- Turns the tool flange of a welding robot, and clamps the flange's bearing.
- Datum: upper face of the bearing, heights upward.
- Bearing: inner ring 60 mm bore, 67 mm at its shoulder. The outer ring, just outside that, stands still.
- Flange: a 47 mm spigot rising to 2.5 mm; six M3 threads on a 53.5 mm circle, their face 0.3 mm below the datum.
- Pinion: 14 teeth, module 1, 20°, shift +0.3, from 1 to 17 mm, 40 mm from the axis.
- A plastic cable sleeve, 40 mm across, passes through. Its collar, 46.6 mm across and 2.4 mm thick, lies on the spigot and must be kept down.
- Peak torque 10 N m; greased room 71 mm across.
- Backlash is set at assembly, so run-out must be small.
- 1,000 a year.

At 40 mm centres and module 1 the gear has 66 teeth, shifted by –0.3 to suit the pinion. The tooth force is 10 / 0.033 = 303 N, which is modest on a 9 mm face. Running true matters more.

This is a thin ring, and a quench could warp it. It is therefore hobbed from 42CrMo4 that is already tempered, then nitrided, which hardens the flanks without a quench. The 47 mm bore is ground true to the teeth afterwards.

Below the teeth a rim 1 mm high and 62.8 mm across presses on the inner ring only and lifts the teeth off the fixed outer ring. It lies just under the root circle, so the hob passes it. Six M3 screws at 2 kN hold about 6 × 2,000 × 0.1 × 0.031 = 37 N m by friction in the grease.

Above 5 mm the bore narrows to 44 mm, which shuts in the sleeve's collar.

The part in CadQuery (millimetres):

```python
"""J6 ring gear."""

import math
import cadquery as cq

EDGE_BREAK = 0.4
CLEAR = {3: 3.4}
WRIST_BORE = 44
J6_GEAR_TEETH = 66
J6_SHIFT = 0.3
J6_BACKLASH = 0.005


def polar(r, angle):
    return r * math.cos(math.radians(angle)), r * math.sin(math.radians(angle))


def flank(module, teeth, shift, backlash):
    """One flank of a 20 degree involute tooth: (radius, degrees from the tooth's middle), from root to tip."""
    pitch, pressure = module * teeth / 2, math.radians(20)
    base, root, tip = pitch * math.cos(pressure), pitch + module * (shift - 1.25), pitch + module * (shift + 1)
    half = (module * (math.pi / 2 + 2 * shift * math.tan(pressure)) - backlash) / (2 * pitch) + math.tan(pressure) - pressure
    radii = [root + (tip - root) * (k / 4) ** 1.5 for k in range(5)]
    return [(r, math.degrees(half - math.tan(math.acos(base / r)) + math.acos(base / r))) for r in radii]


def gear_outline(workplane, module, teeth, shift, backlash):
    """A spur gear's outline, with a tooth on +x."""
    side = flank(module, teeth, shift, backlash)
    (root, root_half), (tip, tip_half) = side[0], side[-1]
    workplane = workplane.moveTo(*polar(root, -root_half))
    for turn in (360 * k / teeth for k in range(teeth)):
        workplane = (
            workplane
            .spline([polar(r, turn - a) for r, a in side[1:]], includeCurrent=True)
            .threePointArc(polar(tip, turn), polar(tip, turn + tip_half))
            .spline([polar(r, turn + a) for r, a in side[-2::-1]], includeCurrent=True)
            .threePointArc(polar(root, turn + 180 / teeth), polar(root, turn + 360 / teeth - root_half))
        )
    return workplane.close()


GEAR_CIRCLE = 53.5
module = 1
teeth = J6_GEAR_TEETH
shift = -J6_SHIFT
backlash = J6_BACKLASH
z = 1
width = 9

height = z + width
step = 5
hub_r = 62.8 / 2
tip_r = module * (teeth / 2 + 1 + shift)
recess_r = 47 / 2
bore_r = WRIST_BORE / 2

# The half section (r, z), its edges broken
blank = (
    cq.Workplane("XZ")
    .polyline([
        (hub_r - z / 3, 0),
        (hub_r, z / 3),
        (hub_r, z),
        (tip_r - EDGE_BREAK, z),
        (tip_r, z + EDGE_BREAK),
        (tip_r, height - EDGE_BREAK),
        (tip_r - EDGE_BREAK, height),
        (bore_r + EDGE_BREAK, height),
        (bore_r, height - EDGE_BREAK),
        (bore_r, step + EDGE_BREAK),
        (bore_r + EDGE_BREAK, step),
        (recess_r, step),
        (recess_r, EDGE_BREAK),
        (recess_r + EDGE_BREAK, 0),
    ])
    .close()
    .revolve(360, (0, 0, 0), (0, 1, 0))
)

# Tooth gaps
gaps = gear_outline(
    cq.Workplane("XY", origin=(0, 0, z)).circle(module * (teeth / 2 + 3)),
    module, teeth, shift, backlash,
).extrude(width)

# Screw holes
screw_holes = (
    cq.Workplane("XY", origin=(0, 0, -1))
    .polarArray(GEAR_CIRCLE / 2, 0, 360, 6)
    .circle(CLEAR[3] / 2)
    .extrude(height + 2)
)

result = blank.cut(gaps).cut(screw_holes)
```
